Please design a gasket to keep mineral oil in at two flat joints of a gear motor, preferably one pattern for both.

Joint A lies between a housing with a 126 mm bore and an adapter. Joint B lies between that adapter and a motor flange with a 130 mm spigot, which passes through the gasket. The flange's face has four blind 5 mm pockets on a 142 mm circle, at 0°, 90°, 180° and 270°. The machined faces reach 188 mm diameter at joint A and 198 mm at joint B. Four M10 studs on a 165 mm circle, at 45°, pass through both joints. Two M6 screws on a 150 mm circle, at 0° and 180°, pass through joint A; at joint B their heads lie in 11 mm counterbores.

Gear end play depends on these joints, so neither may take up more than 0.5 mm or creep under the stud load. Two per unit, 5,000 a year.

The 0.5 mm limit rules out soft rubber, which would keep creeping under four M10 studs and let the gears' end play change. Vulcanised fibre stands oil and hardly yields: a 0.4 mm sheet clamps to about 0.35 mm.

One ring fits both joints. Its bore is 131 mm, so it passes the 130 mm spigot with 0.5 mm all round, and its outside follows the 188 mm faces of joint A, which leaves it 5 mm inside the rim at joint B. The stud holes are 10.8 mm and the screw holes 7 mm. That leaves at least 6 mm of sheet beside every hole, enough for a steel-rule die to cut without tearing. At joint B a 4 mm band still seals between the bore and the counterbores, and a 3 mm band between the bore and the flange's pockets. The screw holes do nothing there, but they save a second pattern and a mix-up at assembly.

The model, in OpenSCAD:

```openscad
// Joint gasket.

$fn = 96;

SPIGOT_D = 130;
STUD_CIRCLE = 165;
JOINT_D = 188;
GASKET_T = 0.4;
SCREW_CIRCLE = 150;

function polar(radius, angle) = [radius * cos(angle), radius * sin(angle)];

function around(radius, count, start = 0) =
    [for (k = [0 : count - 1]) polar(radius, start + k * 360 / count)];

STUDS = around(STUD_CIRCLE / 2, 4, 45);
ADAPTER_SCREWS = around(SCREW_CIRCLE / 2, 2);

// Circles to cut through the sheet.
module holes(places, diameter) {
    for (place = places)
        translate(place)
            circle(d = diameter);
}

module gasket() {
    linear_extrude(GASKET_T)
        difference() {
            circle(d = JOINT_D, $fn = 360);
            circle(r = SPIGOT_D / 2 + 0.5, $fn = 360);
            holes(STUDS, 10.8);
            holes(ADAPTER_SCREWS, 7);
        }
}

gasket();
```
